- Takes the push of the lift cylinder into the fork frame of a 2,000 kg pallet truck.
- Datum: x = 0 at the front of a fixed bulkhead, forks toward +x; y = 0 the centre plane; z from the floor, forks down.
- Cylinder: axis at x = -42. Its Ø36 seat presses up at z = 350, and a Ø20 spigot passes on upwards and must be free to rock 1.5 mm each way.
- Bulkhead: x = 0 to 20, with a window of y = ±60 up to z = 565. The frame goes in 190 mm higher than it works.
- Fork frame: an upright at x = 87, ribs with inner faces at y = ±156, and two 12 mm gussets below at y = ±38 from x = -64 to 87.
- Switches at y = 60 must sense its side across 4 mm.
- One sensor cable passes down at (64, -105) in a Ø20 grommet hole, and an M6 clip holds it at (57, -70).
- Load: 25 kN, peak 27, 500,000 lifts. 400 a year.

The push arrives on one side of the bulkhead and is needed on the other, so the plate is a T. Its bar, 60 x 312, fills the space between ribs and upright. Its tongue, 112 wide, reaches through the window to x = -72. That leaves 4 mm at each side of the window and sets the switches' distance.

I cut it from 20 mm S355 and weld it in. The gussets carry the tongue, so the plate only has to span the 76 mm between their middles. With 27 kN spread over the Ø36 seat, the moment is 13.5 kN x 29 mm = 392 N m. Over a 60 mm strip less the hole, that gives 392,000 / 2,467 = 159 MPa.

The thickness also suits assembly: 190 mm up, the tongue's top is at 560, 5 mm under the window's edge.

The spigot's hole is Ø23, which gives the 1.5 mm for rocking. The inner corners have 4 mm radii and the tongue's ends 10 mm.

The model, in FreeCAD:

```python
"""Crosshead. x and y are the brief's; z = 0 is the plate's underside, which lies 350 above the floor with the forks down."""

import FreeCAD as App
import Part
from FreeCAD import Vector

FORK_Y = 200
HEEL_X = 95
UPRIGHT_T = 8
BACK_X = HEEL_X - UPRIGHT_T
RIB_IN = 32
RIB_T = 12
BEAM_X = 27
CROSSHEAD_T = 20
TONGUE_X = -72
TONGUE_Y = 56
BEAM_Y = FORK_Y - RIB_IN - RIB_T
JUNCTION_Y = -105
BEAM_PORT, BEAM_PORT_D = (64, JUNCTION_Y), 20  # cable way
SPIGOT_HOLE = 23
CYLINDER_X = -42
FORK_CLIP = (57, -70)


def tongue_corners(shape, x):
    """Finds the two upright edges at the tongue's corners at x."""
    return [
        e for e in shape.Edges
        if abs(e.CenterOfMass.x - x) < 0.001
        and abs(abs(e.CenterOfMass.y) - TONGUE_Y) < 0.001
    ]


def hole(d, spot):
    return Part.makeCylinder(d / 2, CROSSHEAD_T + 2, Vector(*spot, -1))


points = [
    (BACK_X, -BEAM_Y),
    (BACK_X, BEAM_Y),
    (BEAM_X, BEAM_Y),
    (BEAM_X, TONGUE_Y),
    (TONGUE_X, TONGUE_Y),
    (TONGUE_X, -TONGUE_Y),
    (BEAM_X, -TONGUE_Y),
    (BEAM_X, -BEAM_Y),
]
outline = Part.makePolygon([Vector(x, y, 0) for x, y in points + points[:1]])
part = Part.Face(outline).extrude(Vector(0, 0, CROSSHEAD_T))
part = part.makeFillet(4, tongue_corners(part, BEAM_X))
part = part.makeFillet(10, tongue_corners(part, TONGUE_X))

part = part.cut([
    hole(SPIGOT_HOLE, (CYLINDER_X, 0)),
    hole(6, FORK_CLIP),
    hole(BEAM_PORT_D, BEAM_PORT),
])

result = part
Part.show(result)
```
